Design the piece that reaches behind a cabinet's frame and holds the door shut. z is measured outward from the door's outer face, x and y from the spindle's axis, in mm.

- Spindle: 8 mm square with corners rounded to 1, from a 14.9 shoulder at z −18 back to z −22.7, tapped M6 for a bolt with a 14.2 flange.
- Frame: upright edge 35 to the side, back face at z −18, free room to 50.
- Quarter turn: shut it points sideways, open it points up. A fixed lug below the axis, 8.06 wide with corners rounded to 0.8, y −11.8 to −16, z −16 to −22.7, must end the turn both ways against 10 N·m.
- A clamp starts at y −16.5 at the same depth.
- Load: 1,110 N rearward at 40 from the axis.
- It must draw in a door that stands 1.5 proud.
- The same piece must serve left and right doors.

Indoor use, 10,000 a year.

A flat piece that can be turned over serves both hands, so it is stamped from 5 mm C45, hardened to 38 HRC and zinc plated.

The weakest section runs through the axis, where the square hole and the notch leave 19.4 mm. There 44.4 N·m gives 549 MPa, a little over half the yield strength.

The arm reaches 45, which is 10 behind the frame's edge, and is 20 wide at its tip. It widens to a hub of radius 16, which passes the clamp by 0.5.

About a third of the hub is cut back to radius 11.5. The notch's two shoulders, 4 off the axis, meet the lug at 0 and 90°. Their inner corners are rounded to 1.2 against cracks.

The lower tip corner reaches the frame first. An 11° ramp ground across it leads in by almost 2 mm. Both faces have the ramp, since either may face the frame.

CAD program (CadQuery, mm):

```python
"""Door cam, drawn shut; its front face, here z = 0, lies at z -18 on the door."""

from math import asin, atan, cos, hypot, radians, sin, sqrt, tan
import cadquery as cq

CAM_T = 5
CAM_W = 20
CAM_REACH = 45
SQUARE = 8
HORN_R = 16
NOTCH_R = 11.5
LUG_HALF = 4
TIP_R = 4
RAMP_START, RAMP_W, RAMP_ANGLE, RAMP_WAY = 27.5, 10.5, 11, 225


def square(size, corner):
    return cq.Workplane("XY").rect(size, size).extrude(-CAM_T).edges("|Z").fillet(corner)


lean = asin(HORN_R / hypot(CAM_REACH, CAM_W / 2)) - atan(CAM_W / 2 / CAM_REACH)
horn_x, horn_y = -HORN_R * sin(lean), HORN_R * cos(lean)

cam = (
    cq.Workplane("XY")
    .moveTo(-CAM_REACH, CAM_W / 2)
    .lineTo(horn_x, horn_y)
    .threePointArc((HORN_R, 0), (horn_x, -horn_y))
    .lineTo(-CAM_REACH, -CAM_W / 2)
    .close()
    .extrude(-CAM_T)
    .edges("|Z")
    .edges("<X")
    .fillet(TIP_R)
)

# this notch ends the quarter turn on the fixed lug
notch_end = sqrt(NOTCH_R**2 - LUG_HALF**2)
notch = (
    cq.Workplane("XY")
    .moveTo(-LUG_HALF, -notch_end)
    .threePointArc((NOTCH_R * sqrt(0.5), -NOTCH_R * sqrt(0.5)), (notch_end, LUG_HALF))
    .lineTo(30 - LUG_HALF, LUG_HALF)
    .lineTo(30 - LUG_HALF, LUG_HALF - 30)
    .lineTo(-LUG_HALF, LUG_HALF - 30)
    .close()
    .extrude(-CAM_T)
)
cam = (
    cam.cut(notch)
    .edges("|Z")
    .filter(lambda e: min(abs(e.Center().x + LUG_HALF), abs(e.Center().y - LUG_HALF)) < 0.01)
    .fillet(1.2)
)
cam = cam.cut(square(SQUARE + 0.1, 1))

# a ramp on each face draws the door tight
for side in (1, -1):
    ramp = (
        cq.Workplane("XZ", origin=(RAMP_START, 0, -CAM_T / 2))
        .polyline([
            (0, side * CAM_T / 2),
            (RAMP_W, side * CAM_T / 2),
            (RAMP_W, side * (CAM_T / 2 - RAMP_W * tan(radians(RAMP_ANGLE)))),
        ])
        .close()
        .extrude(CAM_REACH, both=True)
        .rotate((0, 0, 0), (0, 0, 1), RAMP_WAY)
    )
    cam = cam.cut(ramp)

result = cam
```
